At the bottom of a flush actuator's battery bay, two coil springs touch the cells. Design the insulating part that carries them.

Datum: the bay's metal floor, at a central boss 7 mm across and 7.9 mm high, which is cored for a 2.9 mm tapping screw. Two ribs on the floor at x ±10 are 2 mm thick, 8.7 mm long across the row and 3.2 mm high.

The springs are 5.5 mm outside, of 0.5 mm wire. They stand at x ±14.2 with their lower ends at z 9.7, and press with 5.5 N each. They must stay put when the battery tray is drawn out; its foot comes down to z 13.7. Two leads, 1.2 mm thick, are soldered to the springs beforehand and must be kept in the bay's corner, at x -29, y -11.1, clear of the tray.

It is fitted from above, deep in the housing. 40,000 a year.

The load is only 11 N in all, so a thin ABS box is enough: 40.4 x 12 mm at its foot, open below, with a 1.8 mm top and sides that thicken from 1.5 mm at the foot to 1.8 mm under the top. The top rests on the boss and is held by one screw. The long sides fit over the two ribs, so the block can't turn while the screw is driven at arm's length.

Each spring is pushed onto a 4.58 mm peg. The coil's inside is 4.5 mm, so it grips without glue, and a tapered tip leads it on. The pegs are cored from below to avoid sink marks.

A flat arm reaches into the corner and ends in a 2.9 mm eye. Both leads pass through it side by side, which keeps them out of the tray's way. Box, pegs and eye are formed along one pull. The arm hides the box's side below it from the upper mould half, so the lower half must form that side. In a box that narrowed upward by 1°, it would be undercut by 0.14 mm over its 7.9 mm. So the box widens upward by 1° all round, to 40.7 x 12.3 mm at the top, and the lower half forms all its sides.

CAD program (OpenSCAD, mm):

```openscad
// Contact block. x and y run from the axis of the boss; the bay's floor is at z = 17.3.

$fn = 96;

WALL = 1.8;
LOBE_Z = 15.5;
CELL_X = 14.2;
CELL_Y = 37.3;
CELL_Z = 34;
BLOCK_W = 12;
LEAD_EYE = [-29, 26.2];
BLOCK_Z = 27;
CONTACT_SPRING = [0.5, 5.5, CELL_Z - BLOCK_Z, 13.5, 6];

floor_z = LOBE_Z + WALL;
pegs = [[-CELL_X, 0], [CELL_X, 0]];
wire = CONTACT_SPRING[0];
outer = CONTACT_SPRING[1];
peg = outer - 2 * wire + 0.08; // the end coil grips it
eps = 0.01;

// Round bosses or core pins, d across at z0 and narrowing toward z1.
module cones(places, d, z0, z1, draft = 0.5) {
    h = z1 - z0;
    for (p = places)
        translate([p[0], p[1], z0])
            cylinder(h = h, r1 = d / 2, r2 = d / 2 - h * tan(draft));
}

// Reaches into the corner of the bay, with an eye that keeps the battery leads there.
module block_arm() {
    eye = [LEAD_EYE[0], LEAD_EYE[1] - CELL_Y];
    translate([0, 0, BLOCK_Z - WALL])
        linear_extrude(height = WALL)
            difference() {
                hull()
                    for (p = [eye, pegs[0]])
                        translate(p) circle(d = 5.4);
                translate(eye) circle(r = 1.45);
            }
}

module cavity() {
    hull() cones(pegs, BLOCK_W - 3, floor_z - eps, BLOCK_Z - WALL, 1);
}

module block() {
    difference() {
        union() {
            // widens upward: the lower mould half forms its sides, also under the arm
            hull() cones(pegs, BLOCK_W, floor_z, BLOCK_Z, -1);
            block_arm();
            for (p = pegs)
                hull() {
                    cones([p], peg, BLOCK_Z - eps, BLOCK_Z + 1.2, 0);
                    cones([p], peg, BLOCK_Z + 1.2, BLOCK_Z + 3, 15);
                }
        }
        cavity();
        cones(pegs, 2, BLOCK_Z - WALL - eps, BLOCK_Z + 1.6, 1);
        cylinder(h = CELL_Z, r = 1.6);
    }
}

block();
```
